- Middle one of three nested shafts in a robot's forearm. It takes torque from a gear at the elbow to a bevel gear at the wrist.
- Stations are in mm from the elbow axis.
- Ball bearings of 40 mm bore: 171 to 183 and 628 to 640.
- Rear gear, bore 39.97, behind the first bearing; front bevel, bore 39.97, ahead of the second. Keys 5 x 3 x 10 at 165 and 652.
- Outer shaft: 44 mm bore. Inner shaft: up to Ø32, turning separately.
- A spring for the inner shaft's bearing ends at 158; its front bearing begins at 664.
- A Ø5 gauge pin at 540, 6° from the keys, marks zero.
- Torque 40 N·m, 100 N·m at peak; little twist wanted.
- Greased. 100 a year.

Between a 44 mm bore outside and a Ø32 shaft inside, the tube can be Ø42 with a 34 mm bore: 1 mm of air on each side. It runs from 158 to 662.

At 40 N·m it twists about 0.08° between the keys. The weak spot is under a key seat, where 1.2 mm of wall remains. There 100 N·m gives 100,000 / (2 x 1,075 x 1.2) = 39 MPa, easy for quenched and tempered 42CrMo4.

It starts as drawn tube. Only the ends are turned down and ground to 40.016, which leaves shoulders at 183 and 628 for the bearings.

The same journals press into the gears with 0.046 mm of interference. Friction there carries an estimated 100 N·m, still to be tested. The shallow keys clock the gears and back up the press.

The zero hole goes through one wall only, so the pin fits in a single position.

CAD program (CadQuery, mm):

```python
"""Bend tube."""

import cadquery as cq

KEY_WIDTH, KEY_HEIGHT, KEY_LENGTH, KEY_DEPTH = 5, 3, 10, 1.8
JOURNAL_PRESS = 0.016
MASTER_Z, MASTER_D = 540, 5  # a gauge pin passes through the forearm and all three tubes when J4, J5 and J6 are at zero
LARGE_BEVEL = 30
LEAD = 0.5

d = 40
z0, z1 = 158, 662
a, b = 183, 628
front_key = 652
journal = d + JOURNAL_PRESS
tube_keys = (z0 + 7, front_key)


def key_slot(shaft, z):
    """The cutter for a key's seat, on the +x side of a shaft."""
    return (
        cq.Workplane("YZ", origin=(shaft / 2 - KEY_DEPTH, 0, z))
        .slot2D(KEY_LENGTH, KEY_WIDTH, 90)
        .extrude(KEY_HEIGHT)
    )


corners = [(d - 6, z0), (journal, z0), (journal, a), (d + 2, a), (d + 2, b), (journal, b), (journal, z1), (d - 6, z1)]

part = (
    cq.Workplane("XZ")
    .polyline([(diameter / 2, z) for diameter, z in corners])
    .close()
    .revolve(360, (0, 0, 0), (0, 1, 0))
    .faces("<Z or >Z")
    .edges()
    .chamfer(LEAD)
)
for z in tube_keys:
    part = part.cut(key_slot(d, z))

master_pin = (
    cq.Workplane("YZ", origin=(0, 0, MASTER_Z))
    .circle(MASTER_D / 2)
    .extrude(d)
    .rotate((0, 0, 0), (0, 0, 1), -180 / LARGE_BEVEL)
)

result = part.cut(master_pin)
```
